- Joins a servo motor to a reducer beside it and houses the belt between them, on a travelling welding robot.
- Datum: the reducer's input axis and its top face; y runs along the track.
- Reducer: a 40 mm collar 3 mm high, and four M6 threads on a 78 mm circle, turned 7.5° clockwise from the diagonals.
- Motor: 140 mm away, 7.5° clockwise from y, hanging from the same level. Pilot 70 mm, four M5 screws on a 90 mm circle, mass 3.9 kg.
- Pulleys: 43 mm over their flanges; with its hub the reducer's is 21 mm high and the motor's 19.5 mm. The motor's has no upper flange, so the belt is hooked over the reducer's and slid onto it. The belt is 15 mm wide and needs tensioning.
- Peak belt pull about 500 N; the carriage may hit its buffers at 65 m/s².
- Spatter and dust must stay out; the belt is changed from above.
- 200 are built each year.

The case is bracket and housing in one, so it has to hold the motor square under 500 N of belt pull. At 200 a year I mill it from a 6061 block in two set-ups; a casting would need the same seats milled anyway.

It is 112 by 252 mm and 32 mm high. The pocket leaves an 8 mm floor, and the taller pulley, at 21 mm, ends 3 mm under the rim. The walls are 12 mm, which gives room for the lid's M3 threads and for the motor screws that fall under a wall.

The motor's pilot sits in a bore 3 mm deep. On the reducer's side the collar hole and the four screw holes are slots, 4 mm longer than wide along y. The whole case slides on the reducer to tension the belt, and the motor keeps its fixed seat. The open top takes a flat lid, so the belt can be changed with the motor in place.

The model, in OpenSCAD:

```openscad
// Belt case.

$fn = 96;
eps = 0.01;

LEAD = 0.5;  // lead-in chamfers
FIT = 0.04;  // play of a spigot in its bore
MOTOR_PILOT = 70;
MOTOR_PCD = 90;
MOTOR_SCREW = 5;
COVER_SCREW = 3;
TRACK_BELT = 140;
BELT_SWING = 7.5;  // degrees: the motor hangs between the track's two rows of beams, beside the track's gear rack
CASE_W = 112;
CASE_H = 32;
CASE_FLOOR = 8;
CASE_WALL = 12;
PITCH = [[3, 0.5], [5, 0.8]];
GEARBOX_PCD = 78;
GEARBOX_SCREW_HOLE = 6.6;
TRACK_MOTOR_AT = TRACK_BELT * [sin(BELT_SWING), cos(BELT_SWING)];
CASE_PILOT_L = 3;
CASE_SHAFT_HOLE = 48;
CASE_SLIDE = 4;

function ring(pcd, count, start = 0) =
    [for (k = [0 : count - 1]) pcd / 2 * [cos(start + 360 * k / count), sin(start + 360 * k / count)]];

// A seat with its lead-in.
module bore(d, depth) {
    rotate_extrude($fn = 192)
        polygon([[0, 1], [d / 2 + LEAD, 1], [d / 2 + LEAD, 0], [d / 2, -LEAD], [d / 2, -depth], [0, -depth]]);
}

// A blind tapped hole, down from z = 0; the drill goes on past the tap.
module tapped(m, depth) {
    pitch = lookup(m, PITCH);
    r = m / 2;
    core = r - pitch / 2;
    end = depth + 2 * pitch;
    rotate_extrude()
        polygon([[0, eps], [r, eps], [r, -depth], [core, -depth], [core, -end], [0, -end - core * tan(20)]]);
}

module case_outline() {
    h = CASE_W / 2;
    c = 8;
    polygon([
        [c - h, -h], [h - c, -h], [h, c - h], [h, TRACK_BELT + h - c],
        [h - c, TRACK_BELT + h], [c - h, TRACK_BELT + h], [-h, TRACK_BELT + h - c], [-h, c - h]
    ]);
}

module case_pocket() {
    r = 12;
    inner = CASE_W / 2 - CASE_WALL;
    translate([r - inner, r - inner])
        offset(r = r)
            square([2 * (inner - r), TRACK_BELT + 2 * (inner - r)]);
}

module slot(d) {
    hull()
        for (y = [-CASE_SLIDE / 2, CASE_SLIDE / 2])
            translate([0, y]) circle(d = d);
}

// The case slides on the gearbox to tension the belt.
module case_slots() {
    slot(40.1);
    // square to the belt, which runs between the screws' heads
    for (p = ring(GEARBOX_PCD, 4, 45 - BELT_SWING))
        translate(p) slot(GEARBOX_SCREW_HOLE);
}

difference() {
    linear_extrude(CASE_H) case_outline();

    translate([0, 0, CASE_FLOOR])
        linear_extrude(CASE_H - CASE_FLOOR + eps) case_pocket();

    translate(TRACK_MOTOR_AT) {
        rotate([180, 0, 0]) bore(MOTOR_PILOT + FIT, CASE_PILOT_L);
        translate([0, 0, -eps])
            cylinder(d = CASE_SHAFT_HOLE, h = CASE_FLOOR + 2 * eps);
        for (p = ring(MOTOR_PCD, 4, 45))
            translate(p) rotate([180, 0, 0]) tapped(MOTOR_SCREW, 10);
    }

    translate([0, 0, -eps])
        linear_extrude(CASE_FLOOR + 2 * eps) case_slots();

    for (x = [-50, 50], y = [-40, TRACK_BELT / 2, TRACK_BELT + 40])
        translate([x, y, CASE_H]) tapped(COVER_SCREW, 9);
}
```
